An air cylinder that pulls 12 kN hangs between two steel walls on a pair of short pivots, and rocks on them by 4 degrees each way. Measured from the cylinder's centre plane, its nose has a 30 mm bore from 50 mm in to 24 mm on each side. The wall, with a 30 mm reamed hole, reaches from 52 to 79 mm. On the wall's outer face lies a 5 mm thick retaining plate, whose edge stands 11 mm from the pivot's axis. The pivot must neither turn nor creep, and must come out outward by hand for service in a dusty workshop. Forty are needed a year.

Each pin carries half the pull, 6 kN. It acts about 14.5 mm inside the wall, so the pin bends with 87 N m, and at 30 mm diameter that is 33 MPa. Strength is easy; wear from the rocking bore is what matters. I turn the pin from 16MnCr5, case-harden it and grind it to 29.97 mm, which slides into both bores by hand.

It starts 25 mm from the centre plane, 1 mm short of the bore's floor, and is 66 mm long, so 12 mm stand out of the wall to pull on. A slot 5.5 mm wide and 4.5 mm deep, level with the wall's face, takes the retaining plate's edge. Its flat floor stops the pin turning and its flanks stop it creeping, with 0.5 mm of play. Both ends have a 1 mm chamfer to lead the pin in.

The part in CadQuery (millimetres):

```python
"""Trunnion pin. z runs outward from its inner end, which lies 25 mm from the cylinder's centre plane."""

import cadquery as cq

RUN_PLAY = 0.03
LEAD_IN = 1  # chamfer on both ends
FORK_IN, CHEEK_T = 52, 12  # from the centre plane to the wall; the inner of the wall's two plates
FORK_OUT = FORK_IN + CHEEK_T
SIDE_T = 15
CYL_NOSE = (110, 100)
TRUNNION_DEPTH = 26
PIN_D = 30
KEEPER_T = 5
KEEPER_BITE = 4
PIN_END = 12
KEEPER_PLAY = 0.5


def half_section(*points):
    """Half of a turned piece, from (diameter, z) corners."""
    return cq.Workplane("XZ").polyline([(d / 2, z) for d, z in points]).close()


def pin_section(d, length):
    shaft = d - RUN_PLAY
    return half_section((0, 0), (shaft - 2 * LEAD_IN, 0), (shaft, LEAD_IN), (shaft, length - LEAD_IN), (shaft - 2 * LEAD_IN, length), (0, length))


def keeper_slot(d, z):
    width, depth = KEEPER_T + KEEPER_PLAY, KEEPER_BITE + KEEPER_PLAY
    return (
        cq.Workplane("XY")
        .box(2 * d, d, width, centered=(True, False, False))
        .edges("|X")
        .fillet(KEEPER_PLAY)
        .translate((0, d / 2 - depth, z))
    )


TRUNNION_IN = CYL_NOSE[1] / 2 - TRUNNION_DEPTH + 1
TRUNNION_GRIP = FORK_OUT + SIDE_T - TRUNNION_IN


def make_trunnion_pin():
    pin = pin_section(PIN_D, TRUNNION_GRIP + PIN_END).revolve(360, (0, 0), (0, 1))
    return pin.cut(keeper_slot(PIN_D, TRUNNION_GRIP))


result = make_trunnion_pin()
```
